The reducer that bends a robot's wrist is open on its input side. It needs a closure that keeps grease in and dust out.

Datum: the reducer's input face, on its axis; outward positive.
- The reducer's rim, 164 mm across, projects 10 mm from that face. An O-ring lies round it in the face, between 167 and 173 mm diameter.
- Inside, gears turn up to 21 mm out and as far as 78 mm from the axis.
- Twelve M8 cap screws on a 186 mm circle, first at 15°, heads 13 mm across, clamp the reducer to the wrist. They pass through this part, with about 29 kN each.
- The reducer's flange is 208 mm across.
- Spent grease must leave through an M6 plug.
- 1,500 a year.

The part is a lid, but twelve joint screws also clamp through it. Each head presses 29 kN on a ring from 9 to 13 mm, about 69 mm², or 420 MPa. Aluminium or plastic would creep there and the joint would loosen, so it is C45 steel.

A cup turned from a sawn disc suits the round shape. Its 208 mm flange is 6 mm thick and lies flat on the O-ring. The 164.06 mm bore centres it on the reducer's rim.

The room is 24 mm deep, which leaves 3 mm over the gears. The wall is 3.5 mm thick, making the cup 171 mm outside: the screw heads begin 86.5 mm from the axis, so 1 mm stays free beside them.

The end is 6 mm thick. That gives the M6 plug in its centre one diameter of thread. The screw holes are drilled in a jig.

The part in FreeCAD (millimetres):

```python
"""J5 cover."""

import math
import FreeCAD as App
import Part
from FreeCAD import Vector

LEAD_IN = 0.8
CLEAR = {3: 3.4, 4: 4.5, 5: 5.5, 6: 6.6, 8: 9, 10: 11, 12: 13.5, 16: 17.5, 20: 22}


def polar(r, angle, x=0, y=0):
    return x + r * math.cos(math.radians(angle)), y + r * math.sin(math.radians(angle))


def evenly(count):
    return [(k + 0.5) * 360 / count for k in range(count)]


def circle_of(d, angles):
    return [polar(d / 2, angle) for angle in angles]


def pilot_bore(d):
    """A bore for a bought pilot, with room for the machine's scatter."""
    return d + (0.12 if d > 200 else 0.06)


flange_r, flange = 208 / 2, 6
body_r, top = 171 / 2, 30
bore_r, bore_depth = pilot_bore(164) / 2, 24
case_circle, case_screw, case_count = 186, 8, 12

# (radius, z), every outer corner chamfered
profile = [
    (bore_r + LEAD_IN, 0),
    (flange_r - LEAD_IN, 0),
    (flange_r, LEAD_IN),
    (flange_r, flange - LEAD_IN),
    (flange_r - LEAD_IN, flange),
    (body_r, flange),
    (body_r, top - LEAD_IN),
    (body_r - LEAD_IN, top),
    (0, top),
    (0, bore_depth),
    (bore_r, bore_depth),
    (bore_r, LEAD_IN),
]
points = [Vector(r, 0, z) for r, z in profile]
section = Part.Face(Part.makePolygon(points + points[:1]))
cover = section.revolve(Vector(0, 0, 0), Vector(0, 0, 1), 360)

holes = [Part.makeCylinder(CLEAR[case_screw] / 2, flange + 2, Vector(x, y, -1))
         for x, y in circle_of(case_circle, evenly(case_count))]
holes.append(Part.makeCylinder(6 / 2, top - bore_depth + 2, Vector(0, 0, bore_depth - 1)))  # grease outlet

result = cover.cut(holes)
Part.show(result)
```
